Turbine for a 102 mm duct in drinking water; z is from the pod's gimbal centre towards the mouth. It must be left-handed, to cancel a right-handed one elsewhere. Water may come from either side: 2 L/s when charging, and at most 1,230 rpm. Peak torque is 30 mN m.

It turns round a fixed cup: 31 mm across up to z = 67, with a 46 mm flange from z = 49 to 53 and screw heads on that up to 54.65. It carries a magnet ring, 32.6 × 42 mm, z = 56 to 64, which runs 0.8 mm off the cup; grit must not jam that gap.

Two bushes, 9.08 mm outside and 6 long with 11 × 1 flanges, have outer faces at z = 70.25 and 83.25.

A 20 mm nose cap seats at z = 87. Its fingers, 14.4 to 16.8 mm in diameter, reach z = 76.2, with an 18 mm bead at z = 78. It must pry off. 40 a year.

Twisted blades and a hollow bell at 40 a year suit laser-sintered PA12. Skirt, magnet seat and bush seat are then bored true, and the piece is sealed.

Eight blades reach 100 mm, 1 mm short of the duct. Their pitch is about 42 mm over the outer half. At 2 L/s the water passes at roughly 0.26 m/s, so the rotor idles near 6 turns a second and slows under load. The sections are lenses with the same 1 mm round edge on both sides, so either flow direction works.

The bell is 51 mm outside. Its 47 mm skirt starts at z = 51 and overlaps the cup's flange by 2 mm with a 0.5 mm gap, narrower than the 0.8 mm at the magnets. They sit in a 42.1 mm seat, which leaves 0.05 mm for glue.

The bushes press into a 9 mm bore. Round it, a ring-shaped pocket with a groove takes the cap's fingers, and two 4 mm notches in the nose admit a screwdriver.

The part in CadQuery (millimetres):

```python
"""Far rotor. Of the other hand, so that the two torques cancel"""

import math
import cadquery as cq

LEAD_IN = 0.5
LIP_END = 103.5
SINTERED_SLIP = 0.15
NACELLE_R = 23
CUP_END = 67
MAGNET_BORE_R, MAGNET_R, MAGNET_AT, MAGNET_LENGTH, MAGNET_GLUE = 16.3, 21, 56, 8, 0.05
AXLE_COLLAR_T = 2
AXLE_END = 84.5
THRUST_T = 1
END_FLOAT = 0.5
BUSH_D = 9
BUSH_FLANGE_D = 11
BUSH_FLANGE_T = 1
BUSH_BACK = CUP_END + AXLE_COLLAR_T + THRUST_T + END_FLOAT / 2
BUSH_FRONT = AXLE_END - THRUST_T - END_FLOAT / 2
BELL_R, BELL_START, BELL_SHOULDER, BELL_WAIST, BELL_FLOOR, NOSE_R, NOSE_END = 25.5, 51, 61, (20, 72.5), 68, 10, 87
SKIRT_GAP = 0.5  # the bell overlaps the cup's flange: no grain gets in that the magnets' wider gap can't pass
SPINNER_SEAT_R = 8.5
BUSH_BOSS_R = 6.5
BEAD, BEAD_AT, BEAD_W, BEAD_LEAD, BEAD_RETURN = 0.5, 78, 0.3, 20, 45
PRY_W, PRY_DEPTH, PRY_SIDE = 4, 1.5, 38  # two notches for a screwdriver, between the blades
BLADES, TIP_R, BLADE_EDGE = 8, 50, 1
BLADE_ROWS = [(7.6, 50, 85.8, 8, 3.4), (22, 46, 87.2, 6, 2.6), (36.5, 43, 88.4, 5.3, 2), (51, 42, 89.4, 5.1, 1.6)]
RIM_CHAMFER = 0.3


def tan(degrees):
    return math.tan(math.radians(degrees))


def blade():
    """Along +x: lens sections with round edges on a right-handed helix, the leading edge toward +y and the mouth."""
    sections = []
    for x, span, lead, depth, thick in BLADE_ROWS:
        nose, tail = cq.Vector(x * tan(span / 2), lead), cq.Vector(-x * tan(span / 2), lead - depth)
        middle, up = (nose + tail) * 0.5, cq.Vector(tail.y - nose.y, nose.x - tail.x).normalized()
        edge, belly = up * (BLADE_EDGE / 2), up * (thick / 2)
        section = (
            cq.Workplane("YZ", origin=(x, 0, 0))
            .moveTo((nose + edge).x, (nose + edge).y)
            .threePointArc(middle + belly, tail + edge)
            .tangentArcPoint(tail - edge, relative=False)
            .threePointArc(middle - belly, nose - edge)
            .tangentArcPoint(nose + edge, relative=False)
            .close()
        )
        sections.append(section.val())
    tip = cq.Workplane("XY").circle(TIP_R).extrude(LIP_END)
    return cq.Workplane(obj=cq.Solid.makeLoft(sections)).intersect(tip)


FINGER_END = BEAD_AT - (BEAD + SINTERED_SLIP) / tan(BEAD_LEAD)


def make_near_rotor():
    back, front, floor = BUSH_BACK + BUSH_FLANGE_T, BUSH_FRONT - BUSH_FLANGE_T, FINGER_END - LEAD_IN
    skirt, seat, well = NACELLE_R + SKIRT_GAP, MAGNET_R + MAGNET_GLUE, BUSH_FLANGE_D / 2 + 1
    groove, crest = SPINNER_SEAT_R + BEAD + SINTERED_SLIP, BEAD_AT + BEAD_W
    part = (
        cq.Workplane("XZ")
        .moveTo(skirt + RIM_CHAMFER, BELL_START)
        .lineTo(BELL_R, BELL_START)
        .lineTo(BELL_R, BELL_SHOULDER)
        .radiusArc(BELL_WAIST, -15)
        .radiusArc((NOSE_R, NOSE_END), 60)
        .lineTo(BUSH_D / 2, NOSE_END)
        .lineTo(BUSH_D / 2, back)
        .lineTo(well, back)
        .lineTo(well, BELL_FLOOR)
        .lineTo(MAGNET_BORE_R + LEAD_IN, BELL_FLOOR)
        .lineTo(MAGNET_BORE_R + LEAD_IN, MAGNET_AT + MAGNET_LENGTH)
        .lineTo(seat, MAGNET_AT + MAGNET_LENGTH)
        .lineTo(seat, MAGNET_AT + RIM_CHAMFER)
        .lineTo(seat + RIM_CHAMFER, MAGNET_AT)
        .lineTo(skirt, MAGNET_AT)
        .lineTo(skirt, BELL_START + RIM_CHAMFER)
        .close()
        .revolve(360, (0, 0), (0, 1))
    )
    one_blade = blade()
    for i in range(BLADES):
        part = part.union(one_blade.rotate((0, 0, 0), (0, 0, 1), i * 360 / BLADES))
    # the pocket of the spinner's fingers, and its pry notches
    pocket = (
        cq.Workplane("XZ")
        .polyline([
            (0, front), (BUSH_BOSS_R, front), (BUSH_BOSS_R, floor), (groove, floor), (groove, crest),
            (SPINNER_SEAT_R, crest + (groove - SPINNER_SEAT_R) / tan(BEAD_RETURN)),
            (SPINNER_SEAT_R, NOSE_END - 0.3), (SPINNER_SEAT_R + 0.3, NOSE_END), (0, NOSE_END),
        ])
        .close()
        .revolve(360, (0, 0), (0, 1))
    )
    notches = (
        cq.Workplane("XY")
        .box(2 * NOSE_R + 3, PRY_W, 2 * PRY_DEPTH)
        .rotate((0, 0, 0), (0, 0, 1), PRY_SIDE)
        .translate((0, 0, NOSE_END))
    )
    return part.cut(pocket).cut(notches)


result = make_near_rotor().mirror("XZ")
```
